This is the main structure of a 5-inch racing quadcopter. Positions are from its centre, in mm, nose forward.

- Motors at 71 to each side, 81 ahead and behind: four M3 screws from below on a 16 mm circle, 3 mm engaged with 8 mm long screws. A key must reach each shaft's screw from below.
- Two 20 x 20 mm M2 board patterns, centred 18.2 ahead and behind; air must pass through both.
- A battery 38 wide lies below, held by a strap 20 x 1.5. Screw heads must not touch it.
- The canopy's ends follow 30 mm radii centred 66.7 ahead and behind. In front, a hook 14 wide reaches 2 under the edge and 1 up into the plate, and slides 2.6 forward to free itself. Behind, two M2.5 screws enter radially, 26.5 degrees off the centre line.
- 16 N upward at each motor; crashes, whose damage must show.
- 200 a year.

The load is 16 N on each of four long arms, and crash damage must be visible. I mill the plate from aluminium 7075-T6, which bends in plain sight and takes threads in its edge.

The M3 x 8 screws fix the thickness at 5 mm. It also leaves 1.25 mm of metal above and below each M2.5 edge thread. The arms grow from 7.5 mm wide beside the motor pad to 9.3 mm at 61 mm from the motor axis: 16 x 61 / (9.3 x 25 / 6) = 25 MPa. Beside the 20 mm air openings only 15 mm of width is left, and stress is highest, at 32 MPa.

Each motor pad is a star of four lobes around its screw slots, with an 8 mm hole for the key. Counterbores 2.5 mm deep sink the M2 heads. A rebate 1.2 mm deep takes the hook. The strap slots have broken edges, so that they don't cut the webbing. The lower outer edge of the bar beside each slot would cut it too if left sharp: the strap comes down outside the bar, 20.5 mm from the centre line, and bends over that edge toward a battery that reaches only 19 mm. So I break the plate's whole lower outline by 0.3 mm, which takes in both bars in one pass of the cutter.

The model, in build123d:

```python
"""Plate."""

import functools
import math
from build123d import *

MOTOR_X, MOTOR_Y = 71, 81
PLATE_T = 5
ARM_ANGLE = 40
ARM_HALF, ARM_TAPER = 3.3, 0.022  # half the arm's width at the motor's axis, and its growth toward the root
CROTCH_R, FLANK_R = 30, 28
WAIST_X, WAIST_Y, WAIST_R = 17.5, 15.5, 3
BULGE_X, BULGE_Y, BULGE_R = 20.5, 12, 4
LOBE_APEX, LOBE_R = 26.3, 3.3  # where a lobe's flanks would meet, and its tip
LOBE_VALLEY, VALLEY_R = 5.25, 6.4
HEEL = (17.4, 2.2)  # corner of the two lobes beside the arm
NECK, NECK_R = 14.5, (5, 8)  # where the arm leaves the pad
PAD_HOLE = 8
MOTOR_SLOT_W, MOTOR_SLOT_SPAN = 3.2, (8, 10)  # for motor bases of 16 to 19 mm between opposite M3 holes
STACK_Y, STACK_PITCH, STACK_HOLE = 18.2, 20, 2.2  # the two 20 x 20 mm M2 electronics patterns
STACK_SINK_D, STACK_SINK = 4.2, 2.5  # screw heads lie sunk, clear of the battery
OPENING, OPENING_R = (20, 12), 5.5
CENTRE_HOLE = 13
STRAP_SLOT_X, STRAP_SLOT = 16.3, (2.8, 22)
EDGE_BREAK = 0.3
REBATE_R, REBATE_DEPTH = 4, 1.2  # under the front edge, for the canopy's hook
TAIL_SCREW_ANGLE, TAIL_THREAD, TAIL_PITCH, TAIL_TAP_DEPTH, TAIL_DRILL_DEPTH = 26.5, 2.5, 0.45, 6, 7.5  # two holes in the rear edge take the canopy's screws
ROTORS = [("front right", -MOTOR_X, -MOTOR_Y, -1, 3.5, 305), ("front left", MOTOR_X, -MOTOR_Y, 1, 177, 285),
          ("rear left", MOTOR_X, MOTOR_Y, -1, 175, 305), ("rear right", -MOTOR_X, MOTOR_Y, 1, 6, 312)]
HOOK = 2
HOOK_W = 14
SLIDE = HOOK + 0.6
DOWN = (Align.CENTER, Align.CENTER, Align.MAX)


def polar(r, angle):
    return r * math.cos(math.radians(angle)), r * math.sin(math.radians(angle))


def outline(corners):
    """A face through corners (x, y, radius)."""
    points = [Vector(x, y) for x, y, _ in corners]
    arcs = []
    for k, (p, (_, _, r)) in enumerate(zip(points, corners)):
        a, b = (points[k - 1] - p).normalized(), (points[(k + 1) % len(points)] - p).normalized()
        half = math.radians(a.get_angle(b)) / 2
        arcs.append((p + a * (r / math.tan(half)), p + (a + b).normalized() * (r / math.sin(half) - r), p + b * (r / math.tan(half))))
    edges = []
    for k, arc in enumerate(arcs):
        edges += [Edge.make_three_point_arc(*arc), Edge.make_line(arc[2], arcs[(k + 1) % len(arcs)][0])]
    face = Face(Wire(edges))
    return face if face.normal_at().Z > 0 else -face


def arm_edge(along, side):
    """A point on the rear left arm's edge, from the motor's axis; side 1 faces the tail, -1 the flank."""
    (x, y), (u, v) = polar(-along, ARM_ANGLE), polar(side * (ARM_HALF + ARM_TAPER * along), ARM_ANGLE + 90)
    return x + u, y + v


def arm_edge_at(x, side):
    (x0, y0), (x1, y1) = arm_edge(0, side), arm_edge(1, side)
    return x, MOTOR_Y + y0 + (x - MOTOR_X - x0) * (y1 - y0) / (x1 - x0)


PAD = [(*arm_edge(NECK, -1), NECK_R[1]), (HEEL[1], -HEEL[0], LOBE_R), (LOBE_VALLEY, -LOBE_VALLEY, VALLEY_R), (LOBE_APEX, 0, LOBE_R), (LOBE_VALLEY, LOBE_VALLEY, VALLEY_R),
       (0, LOBE_APEX, LOBE_R), (-LOBE_VALLEY, LOBE_VALLEY, VALLEY_R), (-HEEL[0], HEEL[1], LOBE_R), (*arm_edge(NECK, 1), NECK_R[0])]
CROTCH_Y = arm_edge_at(0, 1)[1]
CROTCH_CENTRE = CROTCH_Y + CROTCH_R / math.cos(math.radians(ARM_ANGLE) - math.atan(ARM_TAPER))  # of the plate's front and rear edges
REBATE_Y, REBATE_SPAN = CROTCH_R + SLIDE - CROTCH_CENTRE - REBATE_R, HOOK_W + 1
STACK_HOLES = [(sx * STACK_PITCH / 2, y + sy * STACK_PITCH / 2) for y in (-STACK_Y, STACK_Y) for sy in (-1, 1) for sx in (-1, 1)]
MOTORS = [(x, y) for _, x, y, *_ in ROTORS]


def tail_plane(side, z):
    """On the plate's rear edge at a canopy screw, facing out."""
    out = Vector(*polar(1, 90 + side * TAIL_SCREW_ANGLE))
    return Plane(Vector(0, CROTCH_CENTRE, z) - out * CROTCH_R, x_dir=(0, 0, 1), z_dir=out)


TAIL_HOLES = [tail_plane(side, PLATE_T / 2) for side in (-1, 1)]


@functools.cache
def plate_outline():
    quarter = [(BULGE_X, BULGE_Y, BULGE_R), (WAIST_X, WAIST_Y, WAIST_R), (*arm_edge_at(WAIST_X, -1), FLANK_R), *[(MOTOR_X + x, MOTOR_Y + y, r) for x, y, r in PAD]]
    half = [*quarter, (0, CROTCH_Y, CROTCH_R), *[(-x, y, r) for x, y, r in reversed(quarter)]]
    return outline(half + [(-x, -y, r) for x, y, r in half])


with BuildPart() as plate:
    extrude(plate_outline(), amount=PLATE_T)
    with BuildSketch():
        with Locations((0, -STACK_Y), (0, STACK_Y)):
            RectangleRounded(*OPENING, OPENING_R)
        with GridLocations(2 * STRAP_SLOT_X, 0, 2, 1):
            SlotOverall(STRAP_SLOT[1], STRAP_SLOT[0], rotation=90)
    extrude(amount=PLATE_T, mode=Mode.SUBTRACT)
    under, *_, top = plate.faces().sort_by(Axis.Z)
    slots = under.inner_wires().sort_by(Axis.X)
    # so that they don't cut fingers, strap and leads; the strap also bends over the lower outline, outside the slots' bars
    chamfer(top.edges() + under.outer_wire().edges() + slots[0].edges() + slots[-1].edges(), EDGE_BREAK)
    with BuildSketch():
        Circle(CENTRE_HOLE / 2)
        with Locations(*MOTORS):
            Circle(PAD_HOLE / 2)
            with PolarLocations(sum(MOTOR_SLOT_SPAN) / 2, 4):
                SlotCenterToCenter(MOTOR_SLOT_SPAN[1] - MOTOR_SLOT_SPAN[0], MOTOR_SLOT_W)
    extrude(amount=PLATE_T, mode=Mode.SUBTRACT)
    with Locations(*[Location((x, y, 0), (180, 0, 0)) for x, y in STACK_HOLES]):
        CounterBoreHole(STACK_HOLE / 2, STACK_SINK_D / 2, STACK_SINK)
    with BuildSketch():
        with Locations((0, REBATE_Y)):
            SlotCenterToCenter(REBATE_SPAN, 2 * REBATE_R)
    extrude(amount=REBATE_DEPTH, mode=Mode.SUBTRACT)
    with Locations(*TAIL_HOLES):
        Cylinder(TAIL_THREAD / 2, 2 * TAIL_TAP_DEPTH, mode=Mode.SUBTRACT)
        Cylinder((TAIL_THREAD - TAIL_PITCH) / 2, TAIL_DRILL_DEPTH, align=DOWN, mode=Mode.SUBTRACT)

result = plate.part
```
